Two of these hold up the clear rear screen of a small workcell, one at each end.

Each stands on a 5 mm deck, over a countersunk hole for one M5 screw from below. Take that hole as the datum. The screen is 2 mm sheet, 316 mm high. Its bent end lies flat against the post's outer side, 10 mm from the datum, and has Ø4.5 holes 198 and 300 mm above the deck, in line with the datum from front to back. The sheet then passes behind the post, 11 mm from the datum.

Somebody may lean on the screen's top edge: allow 50 N for each post. The cell will be rearranged, so other things may be hung on the posts later. Indoors, wiped with a damp cloth. It is a single build, so we need two.

A post that must take later additions at any height suits a slotted profile better than a bar with drilled holes. I use 20 × 20 mm extrusion in 6063-T6: its side lies 10 mm from the centre, just where the screen wants it, and it leaves 1 mm to the sheet behind.

The screen's M4 screws go into nuts that slide in the outer slot, so their heights need no machining. The length is 320 mm, 4 mm more than the screen.

The only cut features are the sawn ends and an M5 thread, 14 mm deep, in the profile's own Ø4.2 centre hole. Leaning gives 50 N × 0.316 m = 15.8 N m at the foot. The post tips over its edge, 10 mm from the screw, so the screw sees about 1.6 kN, which is why the thread is nearly three diameters deep.

The model, in CadQuery:

```python
"""Post."""

import cadquery as cq

GRID, SLOT_W, SLOT_LIP, PORT_D = 20, 6.2, 1.8, 4.2  # 20-series extrusion, slot 6
POST_H = 320


def slot_corners():
    """A slot's corners, across and into the rail."""
    half = [(SLOT_W / 2, 0), (SLOT_W / 2, SLOT_LIP), (5.5, SLOT_LIP), (5.5, 3.4), (2.8, 6.1)]
    return [(-a, b) for a, b in half] + half[::-1]


edge = 1

rail = (
    cq.Workplane("XY")
    .rect(GRID, GRID)
    .extrude(POST_H)
    .edges("|Z")
    .chamfer(edge)
)

slot = (
    cq.Workplane("XY", origin=(0, -GRID / 2, 0))
    .polyline(slot_corners())
    .close()
    .extrude(POST_H)
)
for angle in (0, 90, 180, 270):
    rail = rail.cut(slot.rotate((0, 0, 0), (0, 0, 1), angle))

port = cq.Workplane("XY").circle(PORT_D / 2).extrude(POST_H)
tapped = cq.Workplane("XY").circle(5 / 2).extrude(14)

result = rail.cut(port).cut(tapped)
```
